Four times on each multicopter we need a part that joins a leg's bracket to the horizontal tube above it. The tube is an octagon, 25 mm wide and 36 mm high, with 7 mm corner facets and a 1.5 mm wall. The part slides on from the tube's free end and must come off again for repair.

With the tube's axis as datum, the bracket is a pair of upright plates whose inner faces are 32 mm apart. Each has M3 clearance holes 21 and 28 mm below the axis, and ends 10 mm below it. The tube has 3.2 mm cross holes, 5 mm above the axis, to keep the part from sliding.

Two of these parts share a leg, 40 mm apart. In a 3 g landing the outer one pushes up on the tube with 740 N. Outdoor use, 1,200 a year.

The plates need solid metal below the tube, and the tube needs an even grip all round. One slit ring does both. It is 32 mm wide, to fill the space between the plates, and reaches 32 mm below the axis. That leaves about 14 mm of solid foot for two M3 threads in each side.

The 1 mm slit is at the top, away from the foot, so closing it doesn't pull on the plates. A lug 22 mm wide carries the pinch screw 23 mm above the axis, clear of the tube. The bore has 0.05 mm of play a side.

Grip alone could slip in a hard landing. A thread in each side, 5 mm above the axis and clear of the plates, takes a screw that stands in the tube's cross hole.

The ring is 7 mm thick, milled from 7075-T6 flat bar for its springy jaws, and anodised. The wall beside the tube is 3.45 mm.

The model, in FreeCAD:

```python
"""Leg ring. z runs along the tube's axis and y is up; the constants that end in _Z are heights over that axis."""

import math
import FreeCAD as App
import Part
from FreeCAD import Vector

M3, M3_CLEAR = 3, 3.2
THREAD_DEPTH = 7  # blind M3 threads
CLAMP_PLAY = 0.05  # a side, in slit clamps
SLIT = 1
LEAD_IN = 0.4
CUTTER_R = 1.6  # inside corners of small milled and routed pieces
EDGE = 1  # broken outside corners
TUBE_W, TUBE_H, TUBE_FACET, TUBE_R = 25, 36, 7, 3
RING_T = 7
LEG_RING_W = 32
LEG_RING_FOOT = 32
LEG_RING_SCREWS_Z = (-21, -28)
RING_PIN_Z = 5  # a screw in each side of a leg ring stands in the tube
LUG_W, LUG_TOP, LUG_SHOULDER, LUG_SCREW_Z, LUG_CHAMFER = 22, 26, 18.5, 23, 3
BOTH = (1, -1)


def mirrored(half):
    """An outline from its right half."""
    return [*half, *((-x, *rest) for x, *rest in reversed(half))]


def octagon_corners(w, h, facet):
    return mirrored([(w / 2 - facet, -h / 2), (w / 2, facet - h / 2), (w / 2, h / 2 - facet), (w / 2 - facet, h / 2)])


def grown_corners(w, h, facet, grow):
    return octagon_corners(w + 2 * grow, h + 2 * grow, facet + grow * (2 - math.sqrt(2)))


def tube_corners(grow=0.0):
    return grown_corners(TUBE_W, TUBE_H, TUBE_FACET, grow)


def outline(corners, radius=0.0):
    """A polygon with rounded corners; a corner given as x, y, r has its own radius."""
    points = [Vector(c[0], c[1], 0) for c in corners]
    arcs, ends = [], []
    for i, corner in enumerate(corners):
        p = points[i]
        r = corner[2] if len(corner) > 2 else radius
        if not r:
            arcs.append(None)
            ends.append((p, p))
            continue
        back = (points[i - 1] - p).normalize()
        ahead = (points[(i + 1) % len(points)] - p).normalize()
        half_angle = back.getAngle(ahead) / 2
        reach = r / math.tan(half_angle)
        start, end = p + back * reach, p + ahead * reach
        middle = p + (back + ahead).normalize() * (r / math.sin(half_angle) - r)
        arcs.append(Part.Arc(start, middle, end).toShape())
        ends.append((start, end))
    edges = []
    for i, arc in enumerate(arcs):
        edges.append(Part.LineSegment(ends[i - 1][1], ends[i][0]).toShape())
        if arc:
            edges.append(arc)
    return Part.Face(Part.Wire(edges))


def tube_section(grow=0.0, radius=TUBE_R):
    return outline(tube_corners(grow), radius)


def bore(at, way, d, depth):
    """A cutter for a hole down from a place; way points out of the drilled face, or toward the screw's head."""
    return Part.makeCylinder(d / 2, depth, at, way * -1)


def slit_and_pinch(piece, inner, outer, screw, lug_w, slit):
    """Slits the ring along y from inner to outer; the pinch screw comes from +x and is tapped in the far jaw."""
    gap = Part.makeBox(slit, abs(outer - inner), 2 * RING_T, Vector(-slit / 2, min(inner, outer), -RING_T))
    seat, way = Vector(lug_w / 2, screw, 0), Vector(1, 0, 0)
    piece = piece.cut(gap)
    piece = piece.cut(bore(seat, way, M3, lug_w))
    return piece.cut(bore(seat, way, M3_CLEAR, lug_w / 2))


def leg_ring_section():
    return outline(mirrored([(LEG_RING_W / 2, -LEG_RING_FOOT), (LEG_RING_W / 2, LUG_SHOULDER - LUG_CHAMFER), (LEG_RING_W / 2 - LUG_CHAMFER, LUG_SHOULDER),
                             (LUG_W / 2, LUG_SHOULDER, CUTTER_R), (LUG_W / 2, LUG_TOP, EDGE)]))


ring = leg_ring_section().extrude(Vector(0, 0, RING_T))
ring = ring.cut(tube_section(CLAMP_PLAY).extrude(Vector(0, 0, RING_T)))
ring.translate(Vector(0, 0, -RING_T / 2))

# both rims of the tube's opening
rims = [e for e in ring.Edges
        if abs(abs(e.CenterOfMass.z) - RING_T / 2) < 0.01
        and abs(e.CenterOfMass.x) < TUBE_W / 2 + 2 * CLAMP_PLAY
        and abs(e.CenterOfMass.y) < TUBE_H / 2 + 2 * CLAMP_PLAY]
ring = ring.makeChamfer(LEAD_IN, rims)

ring = slit_and_pinch(ring, 0, LUG_TOP, LUG_SCREW_Z, LUG_W, SLIT)
ring = ring.cut([bore(Vector(i * LEG_RING_W / 2, y, 0), Vector(i, 0, 0), M3, THREAD_DEPTH)
                 for i in BOTH for y in (*LEG_RING_SCREWS_Z, RING_PIN_Z)])

result = ring
Part.show(result)
```
